- Carries one small servo on the output of another, at a robot's wrists and neck, so that their axes cross at right angles.
- Datum: centre of the first servo's output face, z away from it.
- First servo: pilot 10 across, 2 high; four M3 threads on a 17 circle, 6 mm to be engaged. Its case lies 1 mm behind the datum.
- Second servo: axis along x at z = 55; shoulder at x = 17 with the nose, 28 x 6, pointing to +x; four M3 on 38. Its case, 45 across, reaches back to x = -23.
- The link on the second output turns from x = 24 outward.
- Load: 8 N m of bending at the first output, from a level arm with 2 kg in its hand while the robot runs. Each servo gives 4 N m peak.
- 24 a year.

Two plates at a right angle do the job, both 6 mm thick. The upright's thickness equals the second servo's nose, and leaves 1 mm to the link that turns in front of it.

I mill the angle from solid 6061-T6. A bent sheet would be cheaper, but the bend's spring would tilt the second axis, and 24 pieces a year don't pay for correcting that.

The foot is 34 mm wide. Across two of its screw holes 27 mm remain, and 8 N m on 27 x 6 mm gives 8,000 / 162 = 49 MPa, so the softer alloy is strong enough. Higher up, the upright flares to a ring of 25 mm radius round the servo's nose. There the four M3 heads are sunk by 3 mm, out of the way of the turning link. On the foot the heads stand free, since the second servo's case passes more than 20 mm above.

The part in build123d (millimetres):

```python
"""Servo bracket. Joins one servo's output to the next one's case, at the wrists and the neck."""

import math
from types import SimpleNamespace
from build123d import *

SERVO_LINK = 55
CLEAR = {2.5: 2.9, 3: 3.4, 4: 4.5, 5: 5.5, 6: 6.6, 8: 9}
COUNTERBORE = {3: 6.2, 4: 7.7, 5: 9.2, 6: 11, 8: 14}
PIN_PLAY = 0.03
DOWEL = 4
DOWEL_SLIP = DOWEL + PIN_PLAY
SERVO = SimpleNamespace(
    name="Servo", d=45, length=40, nose=28, nose_h=6, out=7, bolts=4, bolt=3, bolt_circle=38, bolt_l=8, grip=3,
    out_bolts=4, out_bolt=3, out_circle=17, out_l=12, out_grip=6, pilot=10, flange=24, rated=2, peak=4)
RING = {"Large": 62, "Medium": 52, "Small": 37.5, "Servo": 25}  # outside radius of the ring that holds each drive


def seat(origin, z, x):
    return Plane(origin=origin, x_dir=x, z_dir=z)


X = Vector(1, 0, 0)
Z = Vector(0, 0, 1)
SERVO_LINK_T, SERVO_LINK_X, SERVO_LINK_R = 6, 17, 17
LINK_OUT = seat((0, 0, 0), Z, X)
LINK_CASE = seat((SERVO_LINK_X, 0, SERVO_LINK), X, Z)


def front(x):
    """The plane at x, with y and z as its axes."""
    return Plane.YZ.offset(x)


def polar(diameter, angles):
    return [(diameter / 2 * math.cos(math.radians(a)), diameter / 2 * math.sin(math.radians(a))) for a in angles]


def bolt_circle(diameter, count):
    return polar(diameter, [(k + 0.5) * 360 / count for k in range(count)])


def outline(*circles):
    """A face wrapped anticlockwise round circles (x, y, radius): 0 is a corner, and a negative radius a hollow."""
    runs = []
    for (x0, y0, r0), (x1, y1, r1) in zip(circles, circles[1:] + circles[:1]):
        way = math.atan2(y1 - y0, x1 - x0) - math.asin((r1 - r0) / math.hypot(x1 - x0, y1 - y0))
        out = Vector(math.sin(way), -math.cos(way))
        runs.append((Vector(x0, y0) + out * r0, Vector(x1, y1) + out * r1, Vector(math.cos(way), math.sin(way))))
    edges = []
    for (start, end, way), (after, _, _) in zip(runs, runs[1:] + runs[:1]):
        edges.append(Edge.make_line(start, end))
        if (after - end).length > 1e-6:
            edges.append(Edge.make_tangent_arc(end, way, after))
    return Face(Wire(edges))


def both_sides(*half):
    """The circles of an outline's right half, from the bottom up, and their mirror images."""
    return (*half, *[(-x, y, r) for x, y, r in reversed(half) if x])


def sink(plane, spots, diameter, depth):
    """Flat-bottomed holes from the plane, against its normal."""
    with Locations(plane), Locations(*spots):
        Cylinder(diameter / 2, depth, align=(Align.CENTER, Align.CENTER, Align.MAX), mode=Mode.SUBTRACT)


def counterbored(plane, spots, size, thickness, grip):
    sink(plane, spots, CLEAR[size], thickness)
    if thickness > grip:
        sink(plane, spots, COUNTERBORE[size], thickness - grip)


def case_spots(s, only=None):
    return [spot for k, spot in enumerate(bolt_circle(s.bolt_circle, s.bolts)) if only is None or k in only]


def case_seat(s, plane, only=None, beyond=0, plugs=(0,)):
    """The bore for a drive's nose, the holes for its case screws, and one for its dowel at each angle that its plug takes."""
    face, depth = plane.offset(s.nose_h + beyond), s.nose_h + beyond
    sink(face, [(0, 0)], s.nose, depth)
    counterbored(face, case_spots(s, only), s.bolt, depth, s.grip)
    if s is not SERVO:
        sink(face, polar(s.bolt_circle, [angle + s.clock for angle in plugs]), DOWEL_SLIP, depth)


def output_seat(s, plane, thickness):
    """The bore for an output's pilot, and the holes for its screws and dowel."""
    sink(plane.offset(thickness), [(0, 0)], s.pilot, thickness)
    counterbored(plane.offset(thickness), bolt_circle(s.out_circle, s.out_bolts), s.out_bolt, thickness, s.out_grip)
    if s is not SERVO:
        sink(plane.reverse(), [(s.out_circle / 2, 0)], DOWEL_SLIP, min(thickness, 16))


outside = SERVO_LINK_X + SERVO_LINK_T
with BuildPart() as part:
    with BuildSketch():
        add(outline((0, 0, SERVO_LINK_R), (outside, -SERVO_LINK_R, 0), (outside, SERVO_LINK_R, 0)))
    extrude(amount=SERVO_LINK_T)
    with BuildSketch(front(SERVO_LINK_X)):
        add(outline(*both_sides((SERVO_LINK_R, 0, 0), (SERVO_LINK_R + 20, 16, -20), (0, SERVO_LINK, RING["Servo"]))))
    extrude(amount=SERVO_LINK_T)
    output_seat(SERVO, LINK_OUT, SERVO_LINK_T)
    case_seat(SERVO, LINK_CASE)

result = part.part
```
